A handlebar and a control pendant stand out ahead of a cart. This strut holds them.

Its lower end meets a vertical steel plate on the cart's front. Call the point where the strut's centreline meets that plate zero. Its upper end carries a level steel plate, 54 mm wide and 96 mm long, whose underside is centred 281 mm ahead of zero and 197 mm above it. The handlebar's bracket is bolted above that plate and reaches forward, so that the bar lies 485 mm ahead of zero and 264 mm higher. The screws for bracket and pendant go into four M6 holes tapped through the plate, 22 mm apart across it and 68 mm apart along it.

Workers push and pull the bar with up to 400 N, fore and aft. The joint at either end never has to come apart. The strut stays in humid greenhouse air and gets knocked by crates. One per cart, 50 a year.

The two end points give a straight line that rises at 35°, so a single length of square tube will do, sawn at both ends and welded. The lower cut is vertical and the upper one level, and the tube then sits flat on both plates. Along its centreline it measures 343.5 mm.

At the root the hand load makes 400 N × 264 mm = 106 N m. Tube of 40 x 40 x 3 mm has a section modulus of about 5,100 mm³, so it sees 21 MPa. That leaves a wide margin for knocks, and a 3 mm wall is easy to weld.

The slanting upper cut makes a face 40 mm wide and 70 mm long. On the 54 x 96 mm plate this leaves 7 mm at the sides and 13 mm at the ends for the weld. But the plate's four M6 holes lie 34 mm from its middle, right over the tube's end walls, and a weld there would run into their threads. They must therefore be drilled and tapped after welding and before coating, and their screws set in thread sealant, as the drill may break into the tube. S235 suits welding, and powder coat over the finished weldment keeps off rust.

The model, in FreeCAD:

```python
"""Tiller. Along z, mitred to stand on the tiller plate and to end level."""

import math
import FreeCAD as App
import Part
from FreeCAD import Vector


def pad(size, radius, span):
    """Rounded rectangle, pulled along z."""
    height = span[1] - span[0]
    box = Part.makeBox(size[0], size[1], height, Vector(-size[0] / 2, -size[1] / 2, span[0]))
    corners = [e for e in box.Edges if e.BoundBox.ZLength > height / 2]
    return box.makeFillet(radius, corners)


def box_tube(size, wall, span):
    outside = pad(size, wall + 1, span)
    inside = pad((size[0] - 2 * wall, size[1] - 2 * wall), 1, span)
    return outside.cut(inside)


TUBE = 40
TUBE_WALL = 3
TILLER_ROOT = 708
TILLER_SLOPE = 35
TILLER_TOP = 905
TILLER_LENGTH = (TILLER_TOP - TILLER_ROOT) / math.sin(math.radians(TILLER_SLOPE))

tube = box_tube((TUBE, TUBE), TUBE_WALL, (-40, TILLER_LENGTH + 40))

# Side view between the two mitres, wider than the tube
slope = math.tan(math.radians(TILLER_SLOPE))
outline = Part.makePolygon([
    Vector(-TUBE, -TUBE, -TUBE * slope),
    Vector(-TUBE, TUBE, TUBE * slope),
    Vector(-TUBE, TUBE, TILLER_LENGTH - TUBE / slope),
    Vector(-TUBE, -TUBE, TILLER_LENGTH + TUBE / slope),
    Vector(-TUBE, -TUBE, -TUBE * slope),
])
mitres = Part.Face(outline).extrude(Vector(2 * TUBE, 0, 0))

result = tube.common(mitres)
Part.show(result)
```
